- Floating frame that carries a quadcopter's camera on three rubber dampers.
- Datum: craft's centre, y aft.
- Dampers: at x = ±12.6, y = −38, and at x = 0, y = −22.8. Each needs a 2.9 mm hole in 0.8 mm sheet and has a 4.7 mm flange.
- Camera carrier: 19.2 mm wide, slides in from the front. Its jaws grip 0.8 mm sheet out to x = ±11.3, from y = −32.3 to −27.
- The carrier stops against an edge at x = ±6.4, y = −24.7, and snaps behind one at x = ±8.2, y = −21.9.
- Load: camera and carrier, about 6 g, in a 50 g knock: 3 N.
- The maker cannot cut carbon laminate.
- 4,000 a year; as light as possible.

The damper necks and the carrier's jaws both set the thickness at 0.8 mm, so the bracket is a flat piece and the material has to supply the strength. With laminate excluded, 7075-T6 is routed from sheet, tumbled and dark grey anodised.

The carrier comes from the front, so the shape is a U open that way. Two straight legs, 2.5 mm wide, stand 19.4 mm apart. An arch joins them at the back, and its front and rear edges give the carrier its stop and its catch.

Even if one leg carries its half of the knock on an 8.3 mm lever, the stress is 1.5 × 8.3 / 0.27 = about 46 MPa, far below yield.

Round eyes of 2.5 mm radius surround the damper holes. The legs flare out to the front pair, and 4 mm fillets blend the rear eye into the arch.

CAD program (build123d, mm):

```python
"""Camera bracket."""

from math import acos, sin, tan
from build123d import *

DAMPERS = ((-12.6, -38), (12.6, -38), (0, -22.8))
DAMPER_NECK_D = 2.9
BRACKET_T = 0.8
BRACKET_EYE_R = 2.5
LEG_IN, LEG_OUT, LEG_FLARE_Y = 9.7, 12.2, -33.5
ARCH_OUT, ARCH_CROWN, ARCH_IN, ARCH_THROAT = -22.8, -20.1, -25, -24.1


def rounded(corners):
    """A face from corners (x, y, radius)."""
    edges, ends = [], []
    for before, (x, y, r), after in zip([corners[-1], *corners], corners, [*corners[1:], corners[0]]):
        p = Vector(x, y)
        a, b = (Vector(*before[:2]) - p).normalized(), (Vector(*after[:2]) - p).normalized()
        half = acos(a.dot(b)) / 2
        start, end = p + a * r / tan(half), p + b * r / tan(half)
        ends.append((start, end))
        if r:
            edges.append(Edge.make_three_point_arc(start, p + (a + b).normalized() * (r / sin(half) - r), end))
    edges += [Edge.make_line(a[1], b[0]) for a, b in zip(ends, [*ends[1:], ends[0]])]
    face = Face(Wire(edges))
    return face if face.normal_at().Z > 0 else -face


def both_sides(corners):
    """The corners of a half, followed by their mirror image in x."""
    return [*corners, *[(-x, y, r) for x, y, r in reversed(corners) if x]]


def sharp(sketch):
    """The vertices of a sketch at which its outline kinks."""
    def kinks(v):
        a, b = [e.tangent_at(0 if (e @ 0 - Vector(v)).length < 1e-4 else 1) for e in meeting(v)]
        return abs(a.dot(b)) < 0.999

    def meeting(v):
        return [e for e in sketch.edges() if min((e @ k - Vector(v)).length for k in (0, 1)) < 1e-4]

    return [v for v in sketch.vertices() if len(meeting(v)) == 2 and kinks(v)]


x, y = DAMPERS[1]
half = [(0, ARCH_THROAT, 0), (LEG_IN, ARCH_IN, 1.8), (LEG_IN, LEG_FLARE_Y - 2, 3), (x - BRACKET_EYE_R + 0.1, y - 0.3, 0), (x + BRACKET_EYE_R - 0.6, y + 1.4, 0),
        (LEG_OUT, LEG_FLARE_Y, 3), (LEG_OUT, ARCH_OUT, 3), (0, ARCH_CROWN, 6)]
with BuildPart() as bracket:
    with BuildSketch() as outline:
        add(rounded(both_sides(half)))
        with Locations(*DAMPERS):
            Circle(BRACKET_EYE_R)
        fillet([v for v in sharp(outline.sketch) if abs(v.X) < LEG_IN], 4)
        with Locations(*DAMPERS):
            Circle(DAMPER_NECK_D / 2, mode=Mode.SUBTRACT)
    extrude(amount=BRACKET_T)

result = bracket.part
```
